- Top of a floor-standing control cabinet in a dusty workshop. It must keep dust and drips out of the gap above the door.
- Heights are from the floor; y = 0 is the front of the cabinet's side returns.
- The shell below is 550 mm wide and reaches from y = 0 to 360. Its top edge is at 1568.5 mm.
- Above the doorway a strip 480 mm wide and 74 mm high joins the side returns, flush with their front. It reaches up to the roof and is welded to it, and the door's seal lies on its face.
- The door hangs in front, from y = -20, with its top at 1506 mm. Its lift-off hinges have pins 30 mm long.
- The door must swing freely, but nobody should be able to lift it off while it is shut.
- It carries only its own weight.
- 60 a year.

A flat lid would leave a ledge behind the door's top edge, where dust collects and water runs down to the seal. So the roof comes forward over the door and folds down in front.

It is 1.5 mm DC01, laser-cut with three folds. The top is 550 x 380 mm and lies on the shell's upper edge, where it is welded. Its front stands at y = -20, flush with the door.

The folded header is 58 mm high and ends at 1512 mm, 6 mm above the door. That gap lets the door swing. It also locks the hinges: the door has to rise 30 mm to leave its pins, which is only possible once it has swung out from under the header.

With the front fold alone, the header's ends are open: at each side a hole 18.5 mm wide and 56.5 mm high lets dust in above the door. So each end of the header has a tab, 56 mm high, folded back 20 mm to the shell and welded to the top and the shell. The tabs are folded before the header. The folds need a 3 mm notch at each upper corner of the header, which is welded shut.

The front fold stiffens the one long edge that has no wall beneath it. The roof is powder-coated with the cabinet.

The model, in OpenSCAD:

```openscad
// Cabinet roof, with the header over the door. Upside down: z = 0 is its top, 1570 mm above the floor.

$fn = 96;

CABINET_W = 550;
CABINET_D = 360;
CABINET_T = 1.5;
HEADER = 58;
TAB_H = 56;  // leaves 0.5 under the top for the weld
DOOR_D = 20;

half = CABINET_W / 2;
t = CABINET_T;
eps = 0.01;

// A box between two values on each axis.
module block(x, y, z) {
    translate([x[0], y[0], z[0]])
        cube([x[1] - x[0], y[1] - y[0], z[1] - z[0]]);
}

// Section of a quarter bend about the origin, each end running on by eps into the sheet it joins.
module bend(t, r) {
    intersection() {
        difference() {
            circle(r + t);
            circle(r);
        }
        translate([0, -(r + t)]) square(r + t);
    }
    translate([r, 0]) square([t, eps]);
    translate([-eps, -(r + t)]) square([eps, t]);
}

// Folds a sheet (z = 0 to t) up at its front edge, which runs from the origin along -x.
module flange(length, t, r, height) {
    translate([0, 0, r + t])
        rotate([90, 0, -90])
            linear_extrude(length) {
                bend(t, r);
                translate([r, 0]) square([t, height - r - t]);
            }
}

union() {
    block([-half, half], [2 * t - DOOR_D, CABINET_D], [0, t]);
    translate([half - 2 * t, 2 * t - DOOR_D, 0])
        flange(2 * (half - 2 * t), t, t, HEADER);

    // A tab at each end of the header, folded back to the shell. The upper corners are welded shut, and drawn open as folded
    for (s = [0, 1]) mirror([s, 0, 0]) {
        translate([half - 2 * t, 2 * t - DOOR_D, 2 * t])
            linear_extrude(HEADER - 2 * t) bend(t, t);
        block([half - t, half], [2 * t - DOOR_D, 0], [HEADER - TAB_H, HEADER]);
    }
}
```
